- A touch cover for a bolted battery terminal in a string of up to 518 V. It goes on and comes off by hand, without tools.
- Datum: the bolt's axis at the terminal's face. The terminal is 20 mm across and stands 5 mm above the battery's lid.
- A copper link, 25 mm wide and 4 mm thick, lies on the face and leaves to one side. It is epoxy coated between its ends.
- On the link: a washer 18 mm across, up to 7.6 mm high, then a hexagon head of 13 mm across flats, up to 12.9 mm.
- On some terminals a fuse takes the link's place. Its tag is bare copper, as wide and thick as the link, and its body begins 26.5 mm from the axis.
- Free height above the face: 39 mm.
- 31,000 a year in the colour for plus, and as many in a second colour for minus.

The cover must hold without tools and stretch a little, so it is soft TPE, injection moulded. One mould serves both colours.

It grips the bolt's head. A collar hangs from the roof and starts 8 mm up, just above the washer. Its 14 mm bore stretches over the hexagon's corners, which measure 15 mm.

The outside is a rounded hood, 34 mm wide at its rim and 16 mm high, with 2 mm walls. A skirt goes 4 mm below the terminal's face and stops 1 mm above the lid, so a finger can't get under it. The hood runs along the link to 25 mm from the axis, 1.5 mm short of the fuse body. Its end is flat over the hood's full width, with corners of 3 mm radius, and leaves a gap of 2 mm at a fuse's bare tag. A round end would stop about 7 mm short at the tag's edges, and a fingertip could touch live copper there.

The mouth is 26.5 mm wide at the rim and 4.3 mm above the face, so it closes round the link. The outer walls have 3 degrees of draft and the collar's bore 1 degree, to leave the mould.

The part in build123d (millimetres):

```python
"""Plus link boot."""

import math
from build123d import *

UP = (Align.CENTER, Align.CENTER, Align.MIN)
LINK_W = 25
LINK_T = 4
BOOT_R, BOOT_SKIRT, BOOT_WALL, BOOT_EDGE, BOOT_DRAFT = 17, 4, 2, 3, 3
LINK_BOOT = dict(height=16, reach=8)
BOOT_GRIP, BOOT_GRIP_Z = 14, 8  # grips the corners of the bolt's head


def boot_body(height, reach, wall=0):
    """The outside of a boot or, with a wall, the room in it. The origin is the pole's face; a hood runs along +x, and its flat end is BOOT_R beyond reach."""
    with BuildPart() as body:
        with BuildSketch(Plane.XY.offset(-BOOT_SKIRT)):
            Circle(BOOT_R - wall)
            Rectangle(reach + BOOT_R - wall, 2 * (BOOT_R - wall), align=(Align.MIN, Align.CENTER))  # flat, to cover a fuse's bare tag out to its edges
        extrude(amount=BOOT_SKIRT + height - wall, taper=BOOT_DRAFT)
        levels = body.edges().group_by(Axis.Z)
        fillet(levels[-1] + levels[1].sort_by(Axis.X)[-2:], BOOT_EDGE - wall)  # the top, and the corners of the flat end
    return body.part


def boot(height, reach, mouth_w, mouth_h):
    """A cap over a terminal, with a mouth for the conductor and a collar that grips the bolt's head."""
    outside, room = boot_body(height, reach), boot_body(height, reach, BOOT_WALL)
    tall = height - BOOT_WALL - BOOT_GRIP_Z
    bore, collar, lean = BOOT_GRIP / 2, BOOT_GRIP / 2 + 0.6 * BOOT_WALL, tall * math.tan(math.radians(1))
    with BuildPart() as cap:
        add(outside)
        add(room, mode=Mode.SUBTRACT)
        with BuildSketch(Plane.YZ.offset(reach)):
            with Locations((0, -BOOT_SKIRT)):
                Trapezoid(mouth_w, BOOT_SKIRT + mouth_h, 90 - BOOT_DRAFT, align=(Align.CENTER, Align.MIN))
        extrude(amount=BOOT_R + BOOT_WALL, mode=Mode.SUBTRACT)  # right through the flat end
        with Locations((0, 0, BOOT_GRIP_Z)):
            Cone(collar, collar + lean, tall, align=UP)
            Cone(bore, bore - lean, tall, align=UP, mode=Mode.SUBTRACT)
    return cap.part


result = boot(**LINK_BOOT, mouth_w=LINK_W + 1.5, mouth_h=LINK_T + 0.3)
```
